Four of these a year, all for one combat robot. Each ties the lower edge of the side armour to the frame rail across a wheel bay.

Take the rail's inner face and underside as datum. The rail is 12.7 mm thick, and its underside is 9.5 mm above the floor. It offers two M4 threads from below, 17 mm apart, 6.35 mm from the inner face. The armour's inner face stands upright, 82.7 mm out from the datum; two M5 screws pass through it, 17 mm apart and 20.5 mm above the rail's underside, and take nuts on the inside.

Nothing may hang lower than 5 mm above the floor, screw heads included. Design for a 400 N ram, pushing inward, that lands on one bracket alone.

With 4.5 mm between the rail and the lowest permitted line, a flat strip is all that fits under the rail. I make it 4 mm thick in grade 2 titanium and sink the M4 heads flush, so the lowest point is 5.5 mm above the floor.

The strip is 31 mm wide and turns up at 10 mm inside radius into a leg for the armour screws. It is cut, bent and then drilled, which keeps both hole pairs true to each other.

The ram acts 22.5 mm above the strip's middle and gives 9,000 N mm. It presses the strip against the rail's outer edge, where the full section sees 9,000/(31 × 4²/6) = 109 MPa, against a yield of about 275 MPa. The two screws share 9,000/6.35 = 1,420 N of pull.

The model, in build123d:

```python
"""Lower support. x across its width from the middle, y = 0 its underside, z outward from the rail's inner face."""

import math
from build123d import *

BASE = (Align.CENTER, Align.CENTER, Align.MIN)
CLEARANCE = {3: 3.4, 4: 4.5, 5: 5.5, 6: 6.6}
SINK = 2.24  # ISO 10642 head, in diameters
PLATE = 12.7
RAIL_IN = 92.5
BAY = 70
RAIL_OUT = RAIL_IN + PLATE
ARMOUR_IN = RAIL_OUT + BAY
SKID = 5.5
STRIP_T, STRIP_BEND = 4, 10
STRIP_CORNER = 5
SUPPORT_EDGE = 8
LOW_SUPPORT_W = 31
LOW_SCREW_V = 30
LOW_SCREW_SPAN = 17


def rounded(corners):
    """A polygon whose corners are (x, y) or (x, y, radius)."""
    with BuildSketch() as shape:
        Polygon(*[corner[:2] for corner in corners], align=None)
        for corner in corners:
            if len(corner) > 2:
                fillet(shape.vertices().sort_by_distance((*corner[:2], 0))[0], corner[2])
    return shape.sketch


def bore(at, along, d, depth):
    with Locations(Plane(at, z_dir=along)):
        Cylinder(d / 2, depth, align=BASE, mode=Mode.SUBTRACT)


def sink(at, along, d, angle=90):
    """A countersink, d across at the face."""
    with Locations(Plane(at, z_dir=along)):
        Cone(d / 2, 0, d / 2 / math.tan(math.radians(angle / 2)), align=BASE, mode=Mode.SUBTRACT)


def through(places, d):
    for x, y in places:
        bore((x, y, -30), (0, 0, 1), d, 130)


STRIP_L = ARMOUR_IN - RAIL_IN


def bent_strip(length, radius):
    """The flat of a strip and its bend, seen from the edge: the outside runs along x to length, and turns toward +y."""
    outer = radius + STRIP_T
    with BuildSketch() as section:
        with Locations((length - outer, outer)):
            Circle(outer)
            Circle(radius, mode=Mode.SUBTRACT)
            Rectangle(outer, outer, align=(Align.MIN, Align.MAX), mode=Mode.INTERSECT)
        Rectangle(length - outer, STRIP_T, align=Align.MIN)
    return section.sketch


LOW_LEG = LOW_SCREW_V + SUPPORT_EDGE - SKID

half, knee = LOW_SUPPORT_W / 2, STRIP_BEND + STRIP_T
with BuildPart() as part:
    extrude(Plane(x_dir=(0, 0, 1), z_dir=(-1, 0, 0), origin=(0, 0, 0)) * bent_strip(STRIP_L, STRIP_BEND), half, both=True)
    leg = rounded([(-half, knee), (half, knee), (half, LOW_LEG, STRIP_CORNER), (-half, LOW_LEG, STRIP_CORNER)])
    extrude(leg.moved(Pos(0, 0, STRIP_L - STRIP_T)), STRIP_T, dir=(0, 0, 1))
    for x in (-LOW_SCREW_SPAN / 2, LOW_SCREW_SPAN / 2):
        through([(x, LOW_SCREW_V - SKID)], CLEARANCE[5])
        bore((x, 0, PLATE / 2), (0, 1, 0), CLEARANCE[4], STRIP_T)
        sink((x, 0, PLATE / 2), (0, 1, 0), SINK * 4)

result = part.part
```
